At each end of a stepper motor's stator, the windings must be kept off the iron and out of the rotor's way, at 325 V and up to 130 °C. The stack's end face has a 72 mm bore and eight poles 16 mm wide, whose winding slots run from 40.5 mm radius out to an octagon 50 mm from the axis and open to the bore by 3.7 mm; film liners 0.35 mm thick stand 3.3 mm out of the slots, and two 4 mm holes lie on a 110 mm circle, in line with opposite poles. Wire of 1.06 mm is wound tightly over the part, 30 turns a pole, building up some 10 mm, while M4 screws on a 120 mm circle pass outside it; 6,000 are used a year.

Tight wire, heat and voltage together call for a stiff, flame-retardant plastic, so I mould it in PA6-GF30 V0. One shape fits both ends of the stack.

It is a 4.5 mm plate, 115 mm across, which clears the screws by 0.5 mm. Its bore is 73 mm. Over each pole the wire runs on a bed with edges rounded to 0.9 mm, so it does not bend over a sharp corner. An octagonal fence, 10 mm high and 1.6 mm thick, backs the end turns on the outside, and eight guards of the same height keep them out of the bore.

A ledge round each slot window, 3.5 mm above the stack, laps the liner's end and holds it in place. Two 3.7 mm pegs set the angle. Pockets 2.5 mm deep under the poles keep the plate from being thick there. Walls have 1° of draft, and the mould parts at the flat underside and under the ledges.

The model, in CadQuery:

```python
"""End insulator."""

from math import cos, radians, sin, tan
import cadquery as cq

LEAD_IN = 0.5
STATOR_BORE = 72
POLES = 8
POLE_W = 16
YOKE_IN = 50
SHOE_BACK, SLOT_MOUTH, SLOT_R = 40.5, 3.7, 1
HALF_POLE = 180 / POLES
PEG_CIRCLE = 110
LINER_T = 0.35
LINER_PLAY = 0.1
LINER_OVER = 3.3  # with the film's edge, 3.65 of creepage from wire to iron; IEC 60664-1 asks 3.2
CAP_T, CAP_R, CAP_D, CAP_BORE, ROOT_R = 4.5, 0.9, 115, 73, 0.5  # end insulator
LEDGE_W, LEDGE_Z = LINER_PLAY + LINER_T, LINER_OVER + 0.2  # a ledge round each window laps the liner's end and holds it in place
BED_W = POLE_W + 2 * LEDGE_W
FENCE_IN, FENCE_T, FENCE_H, GUARD_IN, GUARD_W, MOULD_DRAFT = YOKE_IN + 0.5, 1.6, 10, 37.2, 21, 1
PEG_D, PEG_L = 3.7, 3
POCKET_FROM, POCKET_TO, POCKET_W, POCKET_DEPTH = 39.5, 52, 11, 2.5  # each pole's bed is cored out from below


def polar(r, angle):
    return (r * cos(radians(angle)), r * sin(radians(angle)))


def turned(point, angle):
    c, s = polar(1, angle)
    return (point[0] * c - point[1] * s, point[0] * s + point[1] * c)


def slot_corners(inset=0):
    """One side of a winding slot that lies along X: shoe corner, yoke corner and apex."""
    c, s = polar(1, HALF_POLE)
    side, back, yoke = POLE_W / 2 + inset, SHOE_BACK + inset, YOKE_IN - inset
    return [(back, (back * s - side) / c), (yoke * c + side * s, yoke * s - side * c), (yoke / c, 0)]


def slot_outline(inset=0, mouth=SLOT_MOUTH):
    """A winding slot with its mouth, as (x, y, corner radius)."""
    shoe, yoke, apex = slot_corners(inset)
    side = [(STATOR_BORE / 2 - 2, mouth / 2, 0), (shoe[0], mouth / 2, 0.4), (*shoe, SLOT_R), (*yoke, SLOT_R)]
    return side + [(*apex, SLOT_R)] + [(x, -y, r) for x, y, r in reversed(side)]


def rounded_outline(corners, z=0):
    """A closed wire through the corners at height z; the first corner is sharp."""
    outline = cq.Workplane("XY", origin=(0, 0, z)).moveTo(*corners[0][:2])
    for before, (x, y, r), after in zip(corners, corners[1:], corners[2:] + corners[:1]):
        if r:
            corner = cq.Vector(x, y)
            back = (cq.Vector(*before[:2]) - corner).normalized()
            ahead = (cq.Vector(*after[:2]) - corner).normalized()
            half = back.getAngle(ahead) / 2
            middle = corner + (back + ahead).normalized() * (r / sin(half) - r)
            outline = outline.lineTo(*(corner + back * (r / tan(half))).toTuple()[:2])
            outline = outline.threePointArc(middle.toTuple()[:2], (corner + ahead * (r / tan(half))).toTuple()[:2])
        else:
            outline = outline.lineTo(x, y)
    return outline.close()


def around(body, start=0):
    """Copies of a body turned about Z, one for each pole."""
    return cq.Workplane("XY").polarArray(0, start, 360, POLES).eachpoint(lambda loc: body.moved(loc))


def drafted_disc(r, height):
    """A disc on the XY plane that narrows upwards by the mould's draft."""
    return cq.Workplane(obj=cq.Solid.makeCone(r, r - height * tan(radians(MOULD_DRAFT)), height))


def insulator_hollow():
    """The underside of an end insulator: its pockets, and its bore and windows up to the ledges."""
    lean = LEDGE_Z * tan(radians(MOULD_DRAFT))
    foot = rounded_outline(slot_outline())
    top = rounded_outline(slot_outline(lean, SLOT_MOUTH - 2 * lean), LEDGE_Z)
    window = cq.Solid.makeLoft([foot.val(), top.val()], True)
    pocket = (
        cq.Workplane("XY", origin=((POCKET_FROM + POCKET_TO) / 2, 0, 0))
        .placeSketch(cq.Sketch().rect(POCKET_TO - POCKET_FROM, POCKET_W).vertices().fillet(SLOT_R))
        .extrude(POCKET_DEPTH, taper=MOULD_DRAFT)
        .faces(">Z")
        .edges()
        .fillet(ROOT_R)
    )
    return (
        drafted_disc(CAP_BORE / 2, LEDGE_Z)
        .union(around(window, HALF_POLE))
        .union(around(pocket.val()))
    )


def octagon(flat):
    """A prism on top of the cap that narrows upwards, with a flat towards each pole."""
    return (
        cq.Workplane("XY", origin=(0, 0, CAP_T))
        .transformed(rotate=(0, 0, HALF_POLE))
        .polygon(POLES, 2 * flat / cos(radians(HALF_POLE)))
        .extrude(FENCE_H, taper=MOULD_DRAFT)
    )


window = rounded_outline(slot_outline(LEDGE_W), LEDGE_Z).extrude(CAP_T - LEDGE_Z)
shoe, yoke, _ = [turned(p, -HALF_POLE) for p in slot_corners(LEDGE_W)]
lean = FENCE_H * tan(radians(MOULD_DRAFT))

# keeps a coil's end turns out of the bore
guard_side = (
    cq.Workplane("XZ")
    .polyline([
        (GUARD_IN, CAP_T),
        (GUARD_IN + FENCE_T, CAP_T),
        (GUARD_IN + FENCE_T - lean, CAP_T + FENCE_H),
        (GUARD_IN + lean, CAP_T + FENCE_H),
    ])
    .close()
    .extrude(GUARD_W, both=True)
)
guard = (
    cq.Workplane("YZ", origin=(GUARD_IN, 0, 0))
    .polyline([
        (-GUARD_W / 2, CAP_T),
        (GUARD_W / 2, CAP_T),
        (GUARD_W / 2 - 2, CAP_T + FENCE_H),
        (2 - GUARD_W / 2, CAP_T + FENCE_H),
    ])
    .close()
    .extrude(FENCE_T)
    .edges("|X and >Z")
    .fillet(4)
    .intersect(guard_side)
)

# rounds the pole's edges under the wire
bed_l = yoke[0] - shoe[0] - 2 * SLOT_R
bed = (
    cq.Workplane("YZ", origin=(shoe[0] + SLOT_R, 0, CAP_T))
    .rect(BED_W + 1, 2 * CAP_R)
    .extrude(bed_l)
    .cut(
        cq.Workplane("YZ", origin=(shoe[0] + SLOT_R, 0, 0))
        .rect(BED_W, 2 * CAP_T)
        .extrude(bed_l)
        .edges("|X")
        .fillet(CAP_R)
    )
)

# bore and windows above the ledges
openings = (
    cq.Workplane("XY", origin=(0, 0, LEDGE_Z))
    .circle(CAP_BORE / 2)
    .extrude(CAP_T - LEDGE_Z)
    .union(around(window.val(), HALF_POLE))
)
cap = drafted_disc(CAP_D / 2, CAP_T).cut(insulator_hollow()).cut(openings)
rims = [rim.Center() for rim in cap.edges().vals()]

# the fence's inside widens upwards
middle = CAP_T + FENCE_H / 2
fence_hollow = octagon(FENCE_IN + lean).rotate((0, 0, middle), (1, 0, middle), 180)
fence = octagon(FENCE_IN + FENCE_T).cut(fence_hollow)

# fence and guards, rounded at their roots
cap = (
    cap.union(fence)
    .union(around(guard.val()))
    .edges()
    .filter(
        lambda e: e.geomType() == "LINE"
        and abs(e.Center().z - CAP_T) < 0.01
        and min((e.Center() - rim).Length for rim in rims) > 0.01
    )
    .fillet(ROOT_R)
)
cap = cap.cut(around(bed.val()))

pegs = cq.Workplane("XY").polarArray(PEG_CIRCLE / 2, 0, 360, 2).circle(PEG_D / 2).extrude(-PEG_L)
cap = cap.union(pegs).faces("<Z").edges().chamfer(LEAD_IN)

result = cap
```
